Two tension springs throw a circuit breaker open. This part is their fixed anchor, low down between two upright steel plates.

- The plates are 6 mm thick with 100 mm between them. Each has a 9 mm hole on the anchor's axis, which lies 20 mm above the floor.
- The springs hook on 27 mm to either side of the middle. Their wire is 5 mm thick and their coils 38 mm across.
- Each spring pulls with 560 N when the breaker is closed and 210 N when it is open. The hooks swivel a little at each operation and must not wander sideways.
- The anchor is put in from the front when both plates already stand in their box, so it can't be threaded through them.
- 10,000 operations indoors, -15 to +40 °C.
- 1,200 a year.

The anchor has to slip in between plates that already stand, so it is a rod exactly 100 mm long, with an M8 thread in each end for a bolt through the plate.

It is turned from 16 mm bright bar in free-cutting steel, whose outside stays as it is, and blackened. Both ends are alike, so it can't go in the wrong way round.

Two necks, 10 mm in diameter and 5.6 mm wide, take the hooks. The 5 mm wire has 0.6 mm of play there, and the shoulders keep each spring 27 mm from the middle. The worst bending is in the necks: 560 N x 23 mm = 12.9 N m, or about 130 MPa on 10 mm.

The threads are 15 mm deep and their drilled holes end at 18 mm. The necks begin at 20.2 mm, so they stay solid. A hole running on into them would leave a wall of only 1.6 mm.

CAD program (CadQuery, mm):

```python
"""Anchor rod."""

import cadquery as cq

BAY = 100
ANCHOR_THREAD_L = 15
OPENING_OFF = 27
ANCHOR_NECK = 10
NECK_HALF = 2.8

rod = cq.Workplane("XY").circle(16 / 2).extrude(BAY).faces("<Z or >Z").edges().chamfer(0.3)

for z in (BAY / 2 - OPENING_OFF, BAY / 2 + OPENING_OFF):
    neck = (
        cq.Workplane("XY", origin=(0, 0, z - NECK_HALF))
        .circle(16)
        .circle(ANCHOR_NECK / 2)
        .extrude(2 * NECK_HALF)
    )
    rod = rod.cut(neck)

# A tapped M8 hole in each end of the rod.
for end in ("<Z", ">Z"):
    rod = rod.faces(end).workplane().cboreHole(6.8, 8, ANCHOR_THREAD_L, depth=ANCHOR_THREAD_L + 3)

result = rod
```
